Datum: the headplate's outer face, z = 0, outward positive.

- Holds a rotor's fixed bearing in a vacuum pump's headplate and lets the rotor's end gap be set to within hundredths of a millimetre.
- Headplate: bore 72 H7, 20 mm deep; four M6 threads on a 62 mm square.
- Shims of 0.3 to 0.7 mm, normally 0.5, lie on the headplate under this part.
- Bearing: 62 × 16 mm, inner end at z = −11.1 with the normal shims.
- A 78 mm square plate with a 56 mm hole closes the bearing in, over a pack of shim rings 0.3 to 1 mm thick.
- A 40 mm spacer turns inside; an oil thrower ends at z = −19.5.
- Load: about 300 N radial, 180 N outward.
- At overhaul it must come out from the front with its bearing.
- Needed: 1,600 a year.

The end gap is set by sliding the whole bearing, so this is a flanged sleeve: a 71.99 mm spigot in the 72 mm bore, 16 mm long, and a flange that rests on the shims. The spigot's end stays more than 4 mm off the bore's floor even on the thinnest shims.

The bearing seat is 62 mm, which leaves a wall of 5 mm, and its shoulder lies 11.6 mm below the flange's underside. A 56 mm hole through the shoulder clears the 40 mm spacer. The flange is 5 mm thick, so the bearing ends 0.6 mm below its front. The shim pack fills that and stands slightly proud, so the cover plate grips the ring.

I turn it from C45 bar and mill the flange to a 78 mm square. Spigot, bore and shoulders are ground in one holding, since any runout would go straight to the rotor. Two M5 threads in the flange lie beyond the 72 mm bore, so that screws in them push on the shims and the headplate behind, and draw carrier and bearing out.

The model, in build123d:

```python
"""Bearing carrier. Holds a fixed bearing and slides in the drive headplate, so that the shims under its flange set the rotor's end gap.
Two screws in its jacking threads draw it off with the bearing, and clear the way to the oil thrower and the shaft's lip seal behind it.
Here z = 0 is the flange's underside, which lies outward of the headplate's face by the shims' thickness, normally 0.5."""

from build123d import *

M5 = (5, 0.8)
M6_CLEAR = 6.6
STATOR_END_AT = 150
HEAD_T = 38
JOINT_AT = STATOR_END_AT + HEAD_T
BEARING_OD = 72
FIXED_BEARING_AT = 177
FIXED_OD = 62
FIXED_ABUTMENT_D = 56
BEARING_SET = 0.1  # under the outward load of 180 N the fixed bearing's inner ring runs so far beyond its outer ring
SHIM_T = 0.5
CARRIER_T, CARRIER_SPIGOT, CARRIER_PLAY, CARRIER_LEAD, CARRIER_JACK = 5, 16, 0.01, 0.5, (34, 21)
CARRIER_AT = JOINT_AT + SHIM_T
CARRIER_OD = BEARING_OD - CARRIER_PLAY
CARRIER_SEAT = FIXED_BEARING_AT - BEARING_SET - CARRIER_AT
CLAMP_SIDE = 78
CLAMP_SCREWS = 62
DOWN = (Align.CENTER, Align.CENTER, Align.MAX)


def square_of(pitch):
    return [Pos(x * pitch / 2, y * pitch / 2) for x in (-1, 1) for y in (-1, 1)]


HALF_TURNS = [Rot(0, 0, 0), Rot(0, 0, 180)]


def outline(points, plane=Plane.XY):
    """A closed sketch; a third number rounds that corner."""
    with BuildSketch(plane) as sketch:
        Polygon(*[p[:2] for p in points], align=None)
        for p in points:
            if len(p) > 2:
                fillet(sketch.vertices().sort_by_distance((p[0], p[1], 0))[0], p[2])
    return sketch.sketch


def turned(points, mode=Mode.ADD):
    """Revolves an (r, z) section about z."""
    revolve(outline(points, Plane.XZ), Axis.Z, mode=mode)


def drilled(places, d, depth):
    with Locations(*places):
        Cylinder(d / 2, depth, align=DOWN, mode=Mode.SUBTRACT)


def bearing_plate(bore, thickness):
    with BuildPart() as plate:
        with BuildSketch():
            RectangleRounded(CLAMP_SIDE, CLAMP_SIDE, (CLAMP_SIDE - CLAMP_SCREWS) / 2)
            Circle(bore / 2, mode=Mode.SUBTRACT)
            with Locations(*square_of(CLAMP_SCREWS)):
                Circle(M6_CLEAR / 2, mode=Mode.SUBTRACT)
        extrude(amount=thickness)
    return plate.part


CARRIER_JACKS = [turn * Pos(*CARRIER_JACK, CARRIER_T) for turn in HALF_TURNS]


def carrier_section(rim):
    r, seat, spigot, lead = FIXED_ABUTMENT_D / 2, FIXED_OD / 2, CARRIER_OD / 2, CARRIER_LEAD
    return [(r, -CARRIER_SPIGOT), (spigot - lead, -CARRIER_SPIGOT), (spigot, 2 * lead - CARRIER_SPIGOT), (spigot, 0), (rim, 0), (rim, CARRIER_T),
            (seat + lead, CARRIER_T), (seat, CARRIER_T - lead), (seat, CARRIER_SEAT), (r, CARRIER_SEAT)]


with BuildPart() as carrier:
    turned(carrier_section(CLAMP_SIDE / 2 - 1))
    add(bearing_plate(BEARING_OD, CARRIER_T))
    drilled(CARRIER_JACKS, M5[0], CARRIER_T)

result = carrier.part
```
